- Drive wheel of a light classroom robot, without its tyre.
- Shaft: 5.4 mm with two flats 3.7 mm apart, straight over its last 6 mm. Its end has a pilot hole, 6.5 mm deep, for a 2 x 7 mm self-tapping screw with a 5.2 mm collar.
- Measured inboard from the shaft's end, the gearbox face is at 9 mm. Screw heads reach out to 7 mm, about 22 mm from the axis.
- Tyre: soft, 7.6 mm wide, 50.2 mm bore when free, with a central groove 2.4 mm wide and 54.4 mm across at its floor.
- Loads: 0.08 N m stalled; 13.5 N upwards when a hand presses on the robot.
- Pupils push it on by hand; it must also fit other hobby gearmotors with this shaft.
- 40,000 a year.

The shaft's flats carry the torque and the screw only stops the wheel from creeping off. The socket is 0.04 mm tighter than the shaft, on the flats and on the round, and covers the whole 6 mm of the straight seat. A 1.2 mm floor takes the screw, which leaves 5.8 mm of it in the shaft.

ABS suits a hand push fit and moulds well at this volume. The tool parts in the wheel's middle plane, so rim and bead draft both ways.

The rim is 51.4 mm across, which stretches the tyre by 1.2 mm. It is 7.4 mm wide, just inside the tyre. A bead 1.5 mm high and 2.4 mm wide fills the groove and keeps the tyre from walking off.

Five slotted spokes, 4 mm thick, keep sections thin. The rim's inner face stays 2.5 mm clear of the gearbox's screw heads. The gate is on the hub's inner end, where the plastic is thickest. Two 2.6 mm holes pierce the hub beside its boss.

The model, in CadQuery:

```python
"""Wheel. Its middle plane is z = 0 and its outside +z; the shaft's end lies at z = 0.8, and inboard is -z."""

from math import hypot, radians, tan
import cadquery as cq

DRAFT = 0.6
TAPPER_HOLE = 2.2
LEAD_IN = 0.3
SHAFT_D = 5.4
SHAFT_FLATS = 3.7
SHAFT_SEAT = 6
TYRE_W = 7.6
RIM_D, RIM_BORE, RIM_W, RIM_STEP = 51.4, 48.6, 7.4, 0.2
BEAD_H, BEAD_W = 1.5, 2.4
SPOKES, SPOKE_T, SPOKE_ROOT, SPOKE_TIP, SPOKE_EDGE, SPOKE_BLEND = 5, 4, 5.8, 4.6, 0.5, 1.2
SPOKE_SLOT_FROM, SPOKE_SLOT_TO, SPOKE_SLOT_W = 11, 22.8, 2.2
WHEEL_HUB_D, HUB_HOLE, HUB_HOLE_R = 18.4, 2.6, 6.4
WHEEL_BOSS_D = 8.4
HUB_FLOOR = 1.2
HUB_GRIP = 0.04
WHEEL_BOSS_L = SHAFT_SEAT + HUB_FLOOR - SPOKE_T / 2


def boss(d, root, tip):
    """A drafted round boss, d across at its tip."""
    return cq.Workplane("XY", origin=(0, 0, tip)).circle(d / 2).extrude(root - tip, taper=-DRAFT)


def flatted(d, flats):
    """A circle with two flats that face x."""
    return cq.Sketch().circle(d / 2).rect(flats, d + 1, mode="i").clean()


rim, inside, lean = RIM_D / 2, RIM_BORE / 2, RIM_W / 2 * tan(radians(1))
spoke = [(0, -SPOKE_ROOT / 2), (rim, -SPOKE_TIP / 2), (rim, SPOKE_TIP / 2), (0, SPOKE_ROOT / 2)]
web = (
    cq.Sketch()
    .circle(WHEEL_HUB_D / 2)
    .parray(0, 0, 360, SPOKES)
    .polygon([*spoke, spoke[0]])
    .reset()
    .clean()
    .vertices()
    .filter(lambda v: abs(hypot(v.X, v.Y) - WHEEL_HUB_D / 2) < 0.01)
    .fillet(2 * SPOKE_EDGE)
    .reset()
    .circle((rim + inside) / 2 + RIM_STEP, mode="i")
    .clean()
)
slot = cq.Sketch().rect(SPOKE_SLOT_TO - SPOKE_SLOT_FROM, SPOKE_SLOT_W).vertices().fillet(SPOKE_SLOT_W / 3).reset()
slots = cq.Sketch().parray((SPOKE_SLOT_FROM + SPOKE_SLOT_TO) / 2, 0, 360, SPOKES).face(slot).reset()
wheel = (
    cq.Workplane("XY")
    .placeSketch(web)
    .extrude(SPOKE_T / 2, taper=1)
    .cut(cq.Workplane("XY").placeSketch(slots).extrude(SPOKE_T / 2, taper=-1))
)
wheel = wheel.union(wheel.mirror("XY"))
wheel = (
    wheel.faces("<Z or >Z")
    .edges()
    .filter(lambda e: hypot(e.Center().x, e.Center().y) < inside)
    .fillet(SPOKE_EDGE)
)

# the spokes blend into the rim
band = inside + RIM_STEP + lean
ring = (
    cq.Workplane("XY", origin=(0, 0, LEAD_IN - RIM_W / 2))
    .circle(rim - LEAD_IN)
    .circle(band)
    .extrude(RIM_W - 2 * LEAD_IN)
    .rotate((0, 0, 0), (0, 0, 1), 180 / SPOKES)
)
wheel = (
    wheel.union(ring)
    .edges()
    .filter(lambda e: e.Length() < SPOKE_ROOT and all(abs(hypot(v.X, v.Y) - band) < 0.01 for v in e.Vertices()))
    .fillet(SPOKE_BLEND)
)

# rim, with the bead that keeps the tyre on
half = [
    (rim + BEAD_H, 0),
    (rim + BEAD_H - lean, BEAD_W / 2),
    (rim, BEAD_W / 2),
    (rim - lean, RIM_W / 2),
    (inside, RIM_W / 2),
    (inside - lean, 0),
]
outline = [
    *half,
    (inside - lean + RIM_STEP, 0),
    (inside + RIM_STEP, -RIM_W / 2),
    *[(r, -z) for r, z in reversed(half[1:4])],
]
section = cq.Sketch().polygon([*outline, outline[0]]).vertices("<Y or >Y").fillet(LEAD_IN).reset()
wheel = wheel.union(cq.Workplane("XZ").placeSketch(section).revolve(360, (0, 0, 0), (0, 1, 0)))
wheel = wheel.union(boss(WHEEL_BOSS_D, 0, -WHEEL_BOSS_L))

# a push fit on the TT gearmotor's standard shaft
shaft = (
    cq.Workplane("XY", origin=(0, 0, SPOKE_T / 2 - HUB_FLOOR))
    .placeSketch(flatted(SHAFT_D - HUB_GRIP, SHAFT_FLATS - HUB_GRIP))
    .extrude(-TYRE_W)
)
wheel = wheel.cut(shaft).faces("<Z").edges().filter(lambda e: e.Length() < SHAFT_D).chamfer(LEAD_IN)

holes = (
    cq.Workplane("XY", origin=(0, 0, -TYRE_W / 2))
    .circle(TAPPER_HOLE / 2)
    .pushPoints([(0, HUB_HOLE_R), (0, -HUB_HOLE_R)])
    .circle(HUB_HOLE / 2)
    .extrude(TYRE_W)
)
result = wheel.cut(holes)
```
